This piece closes a small servo from below and keeps its motor pressed up against a deck. Heights are from the servo's underside, x from the case's lead-end wall at its ears, which is 0.1 inside the end of the lower seam, in mm.
- Middle case: end face 35.7 × 15.1 at z 1.7. Its side walls have a rebate 24.1 × 13.1 in outline, 1.1 deep, centred at x 19.55; the case itself is centred at x 17.75.
- Motor: pressed into the middle case, axis x 27.95, back at z 1.8, rear bearing 4.0 across and 0.7 high, two tags 0.7 long at y ±3.5. Its wires, 0.85 across, run toward the lead end.
- Four screws, 1.4 across with heads 2.5 × 1.0, enter from below at x 1.65 and 33.85, y ±5.8.
- Above it, a soft grommet fills an open notch in the lead-end wall. Its neck reaches down to z 1.45, so that the cover's rim squeezes it by 0.25; its flange inside the wall reaches down to z 1.25, and a capacitor to z 1.05.
- The chassis floor is 2.5 below the underside.
- Dry use, -10 to 50 °C.
- Needed: 200,000 a year.

The cover has to push on the motor without knowing its exact length. Two small cones rise from the floor to z 1.84, 0.04 into the motor's back. Their tips are 0.6 across, so they crush rather than hold the seam open. That takes up a long motor; one more than 0.04 short is out of their reach, and only its press fit in the middle case holds it up. To push on that one too, the cones must rise by the most that a motor may be short: for 0.1, to z 1.94. A motor 0.1 long would then crush them by 0.24, so the seam must be tried for closing on the longest motor.

It is injection moulded in PBT-GF30, which stays stiff under four corner screws. The plate is 1.7 thick, with a tray that leaves a floor of 1.0. Under the motor, a well and two gutters go 0.2 deeper for the rear bearing, the tags and the wires.

Two lips, 24 long and 0.9 thick, locate it in the rebate. They sit 1.8 off centre; turned end for end they would miss by 3.6, so the cover seats one way only.

The corners are relieved by 0.85 for the screw heads, which leaves 0.85 of plastic under each. The heads stand 0.15 proud, well within the 2.5 to the chassis.

CAD program (build123d, mm):

```python
"""Bottom cover."""

import math
from build123d import *

length = 35.5
corner_r = 0.7
base_length, base_width = 35.7, 15.1  # at the lower seam
mid_x = length / 2
draft_deg = 0.6
lower_seam_z = 1.7
dimple_d = 1.0
dimple_deep = 0.25
saucer_d = 2.8
saucer_deep = 0.1
relief_z, relief_r, cover_r = 0.85, 1.35, 0.3  # corner reliefs of the bottom cover
wall = 1.5
rib_wall, blend_r = 0.9, 0.3
floor_z = 1.0
deck_under_z = 16.8
screw_span_x, screw_span_y = 32.2, 11.6
screw_hole_d = 1.5
lip_high, lip_long, lip_span = 1.0, 24.0, 13.0  # the cover's lips, in rebates of the side walls
lip_offset = 1.8  # toward the motor, so that the cover seats one way round only
output_centres = 9.15
motor_centres = 7.2
out_x = 11.6
middle_x = out_x + output_centres  # a gear axis between the output and the motor
motor_x = middle_x + motor_centres
can_long = 15.0
nose_d = 4.0
tag_y = 3.5
tag_wide = 1.5
tag_thick = 0.3
crush = 0.04
pad_d, pad_tip_d, pad_span = 1.6, 0.6, 9.0  # the cover's pads press the motor against the deck
gutter_long, gutter_wide, gutter_deep = 8.0, 2.2, 0.2  # its gutters lie under the motor's tags and wires
motor_z = deck_under_z - can_long
UP = (Align.CENTER, Align.CENTER, Align.MIN)
screw_places = [(mid_x + i * screw_span_x / 2, j * screw_span_y / 2) for i in (-1, 1) for j in (-1, 1)]


def level(z):
    return Plane.XY.offset(z)


def case_plan(long, wide, radius=corner_r):
    with BuildSketch() as plan, Locations((mid_x, 0)):
        RectangleRounded(long, wide, radius)
    return plan.sketch


def corner_plan(reach, radius):
    """The four corners of the case, each reaching so far past its screw."""
    beyond = 3
    with BuildSketch() as plan, Locations((mid_x, 0)), GridLocations(screw_span_x + 2 * beyond, screw_span_y + 2 * beyond, 2, 2):
        RectangleRounded(2 * (reach + beyond), 2 * (reach + beyond), radius)
    return plan.sketch


def drafted(plan, z0, z1, angle=draft_deg):
    """A plan that stands at z0 and narrows toward z1."""
    way = Vector(0, 0, math.copysign(1, z1 - z0))
    with BuildPart() as body:
        for face in plan.faces():
            prism = Solid.extrude(level(z0) * face, way * abs(z1 - z0))
            add(prism.draft([f for f in prism.faces() if abs(f.normal_at().Z) < 0.5], Plane(origin=(0, 0, z0), z_dir=way), angle))
    return body.part


def turned(outline, x=0.0, y=0.0):
    """An outline (r, z) revolved about an upright axis; a third number rounds that corner."""
    with BuildPart() as body:
        with BuildSketch(Plane.XZ) as half:
            Polygon(*[corner[:2] for corner in outline], align=None)
            for r, z, radius in (corner for corner in outline if len(corner) == 3):
                fillet(half.vertices().sort_by_distance((r, z))[0], radius)
        revolve(axis=Axis.Z)
    return body.part.moved(Location((x, y, 0)))


def saucer(z, way, x):
    """A dimple in its shallow saucer, sunk from z in that way."""
    return turned([(0, z), (saucer_d / 2, z), (dimple_d / 2, z + way * saucer_deep), (dimple_d / 2 - 0.1, z + way * dimple_deep), (0, z + way * dimple_deep)], x)


plate, reliefs = drafted(case_plan(base_length, base_width), lower_seam_z, 0, 1), drafted(corner_plan(relief_r + 0.05, relief_r), 0, relief_z, 3)
tray = drafted(case_plan(base_length - 2 * wall, lip_span - 2 * rib_wall - 0.2) - corner_plan(relief_r + rib_wall, relief_r + rib_wall), lower_seam_z, floor_z, 1)
with BuildPart() as cover:
    add(plate)
    fillet(cover.edges().group_by(Axis.Z)[0], cover_r)
    add(reliefs, mode=Mode.SUBTRACT)
    add(saucer(0, 1, mid_x), mode=Mode.SUBTRACT)
    with Locations(*[(x, y, relief_z) for x, y in screw_places]):
        Cone(screw_hole_d / 2 + 0.03, screw_hole_d / 2 + 0.05, lower_seam_z - relief_z, align=UP, mode=Mode.SUBTRACT)
    # Tray, two keyed lips, and under the motor two crush pads, two gutters and a well for its rear bearing
    add(tray, mode=Mode.SUBTRACT)
    fillet([e for e in cover.edges() if abs(e.center().Z - floor_z) < 0.001], blend_r)
    with BuildSketch(level(lower_seam_z)), Locations((mid_x + lip_offset, 0)), GridLocations(1, lip_span - rib_wall, 1, 2):
        RectangleRounded(lip_long, rib_wall, 0.35)
    extrude(amount=lip_high, taper=3)
    with Locations((motor_x, 0, floor_z)), GridLocations(pad_span, 1, 2, 1):
        Cone(pad_d / 2, pad_tip_d / 2, motor_z + crush - floor_z, align=UP)
    with BuildSketch(level(floor_z)):
        with Locations((motor_x + tag_wide - gutter_long / 2, 0)), GridLocations(1, 2 * (tag_y + tag_thick), 1, 2):
            RectangleRounded(gutter_long, gutter_wide, 0.6)
        with Locations((motor_x, 0)):
            Circle(nose_d / 2 + 0.3)
    extrude(amount=-gutter_deep, taper=30, mode=Mode.SUBTRACT)

result = cover.part
```
